Ahead of a cleaning robot's dirt roller, the gap under the suction mouth must be narrowed so that air runs fast along the floor, while crumbs of 4 mm still get in.

Background: the mouth is 170 mm wide, in a rigid plastic guard whose flat underside runs 7 mm over the floor.

Requirements:
- Fix to the guard from below, without tools. The guard is 1.8 mm thick and has four 2.4 mm holes, 24 and 70 mm to each side of the middle, 3.2 mm ahead of the mouth's front edge.
- The flat underside ends 9.4 mm ahead of that edge.
- The roller's rubber vanes sweep a 20.5 mm radius about an axis 18 mm behind the edge and 20 mm up. A light touch does no harm.
- Larger crumbs and door thresholds must be able to push past without damage.
- Grit, damp, daily use.

Yearly need: 300,000.

A rigid lip would plough large crumbs ahead of it, so this one is of TPU, which bends, springs back and resists grit. It is moulded in one shot with its fixings.

A flat strip 0.95 mm thick lies against the guard. Behind the holes it slopes down and back into the mouth, and ends with its underside 4.4 mm over the floor. That lets the 4 mm crumb through and still closes part of the 7 mm gap. Trailing to the rear, it folds the way it is pushed.

Five slits of 1.6 mm divide it into six flaps, so that a big crumb lifts one flap and the rest keep the gap small.

Four pegs of 2.5 mm fill the holes with a slight squeeze. Their 3.3 mm barbs are pushed through and open out above the 1.8 mm wall; the soft material lets them pass.

The part in CadQuery (millimetres):

```python
"""Guard lip. Slit flaps that trail toward the floor, and stay 4.4 mm over it, so that crumbs pass under them.

The floor is at z = 0 and the mouth's middle at x = 0; the robot drives toward -y, and the mouth's front edge is at y = -54.
"""

import cadquery as cq

WALL = 1.8
ROLLER_Y = -36
GUARD_Z = 7
MOUTH_SIZE = (170, 36)
LIP_Y, LIP_PEGS = ROLLER_Y - 21.2, (-70, -24, 24, 70)

LIP_KNEE = (LIP_Y + 2.2, GUARD_Z)
LIP_TIP = (LIP_Y + 7, 5.3)

top = [(LIP_Y - 4.8, GUARD_Z), LIP_KNEE, LIP_TIP]
under = [(LIP_TIP[0], LIP_TIP[1] - 0.9), (LIP_KNEE[0], GUARD_Z - 0.95), (LIP_Y - 4.8, GUARD_Z - 0.95)]
head = GUARD_Z + WALL

lip = (
    cq.Workplane("YZ")
    .workplane(offset=-MOUTH_SIZE[0] / 2)
    .polyline(top + under)
    .close()
    .extrude(MOUTH_SIZE[0])
)

slits = (
    cq.Workplane("XY")
    .pushPoints([(MOUTH_SIZE[0] * k / 6, LIP_Y + 5) for k in range(-2, 3)])
    .rect(1.6, 10)
    .extrude(GUARD_Z)
)
lip = lip.cut(slits)

# barbed pegs
peg = (
    cq.Workplane("XZ")
    .polyline([(0, GUARD_Z), (1.25, GUARD_Z), (1.25, head), (1.65, head), (1.65, head + 0.4), (0.9, head + 1.5), (0, head + 1.5)])
    .close()
    .revolve(360, (0, 0, 0), (0, 1, 0))
)
for x in LIP_PEGS:
    lip = lip.union(peg.translate((x, LIP_Y, 0)))

result = lip
```
